Thumb stick for a toy's remote control, two per set, 400,000 a year. It caps a bought gimbal and tilts 23° in every direction.

Everything is measured upward from the gimbal's pivot. The lever is round, 4 mm across, and ends at 11 mm. The gimbal's body is 13 mm square up to 3.5 mm; its two potentiometers reach 9.3 mm from the axis, up to 1.5 mm. The circuit board is at -6.5 mm. The remote's face is fitted over the stick afterwards: it has a round hole of 24.2 mm between 5.9 and 7.4 mm, at the bottom of a dish, and its outer surface is at 9 mm. The thumb wants to be 12 to 16 mm above that surface and must not slip. The stick must not pull off in use, and the hole should stay covered at full tilt.

A dome centred on the pivot keeps the same gap to the hole at any tilt, so the stick is a dome with a post on it, in injection-moulded ABS.

The dome's outer radius is 13 mm, which leaves about 0.5 mm at the hole's lower edge. It runs down to the pivot's level, where it is 26 mm across, and straight on for another 0.5 mm. That is wider than the hole, so the face keeps the stick on its lever. A dome that ends 2 mm above the pivot is wide enough for that too, but it doesn't keep the hole covered: at 23° its rising rim is at 13 × sin 31.9° = 6.9 mm, which is 1 mm above the hole's lower edge, and 13 × cos 31.9° = 11.0 mm from the axis, in a hole of 12.1 mm radius, so a crescent up to 1.1 mm wide opens into the case. With the longer dome, the rim at full tilt rises only to 13 × sin 23° - 0.5 × cos 23° = 4.6 mm, under the hole's edge, and is 13 × cos 23° + 0.5 × sin 23° = 12.2 mm from the axis, just outside the hole. On the falling side it still passes the potentiometers' corners with about 0.3 mm to spare, and the board with about 1 mm. The wall is 1.2 mm, and the inside clears the gimbal's corners by more than 1 mm.

The post is 8 mm across and 23 mm high, 14 mm above the face. Eight small ribs crown its end for grip. Its socket is 3.9 mm, 0.1 mm tight on the lever, with a shoulder at 11 mm that takes the thumb's push. Above the shoulder a narrower core runs on almost to the top, so the post isn't solid and doesn't sink.

The part in OpenSCAD (millimetres):

```openscad
// Stick. Dome and post about the gimbal's pivot. The dome is wider than its hole in the face, which keeps it on the lever.

$fn = 96;

CAP_TIGHT = 0.1;
STICK_DOME = 26;
STICK_POST = 8;
STICK_TOP = 23;
STICK_LEVER = [4, 11];

radius = STICK_DOME / 2;
post = STICK_POST / 2;
skirt = 0.5;  // the skirt runs straight on below the pivot, and keeps the hole covered at full tilt
inner = radius - 1.2;
socket = STICK_LEVER[0] / 2 - CAP_TIGHT / 2;

function arc(r, from, to, steps = 32) =
    [for (i = [0 : steps]) let (a = from + (to - from) * i / steps) r * [cos(a), sin(a)]];

module profile() {
    polygon(concat(
        arc(radius, 0, acos(post / radius)),
        [
            [post - 0.2, STICK_TOP - 0.5],
            [post - 0.7, STICK_TOP],
            [post - 1.5, STICK_TOP],
            [post - 2.2, STICK_TOP - 0.6],
            [0, STICK_TOP - 0.6],
            [0, STICK_TOP - 2],
            [1.4, STICK_TOP - 2],
            [1.6, STICK_LEVER[1]],
            [socket, STICK_LEVER[1]],
            [socket, 7.4],
            [socket + 0.3, 7],
            [socket + 1.2, 7]
        ],
        arc(inner, acos((socket + 1.3) / inner), 0),
        [[inner, -skirt], [radius, -skirt]]
    ));
}

union() {
    rotate_extrude() profile();

    // crown for the thumb
    for (i = [0 : 7])
        rotate([0, 0, i * 45])
            translate([post - 1.5, -0.45, STICK_TOP - 0.3])
                cube([0.9, 0.9, 0.9]);
}
```
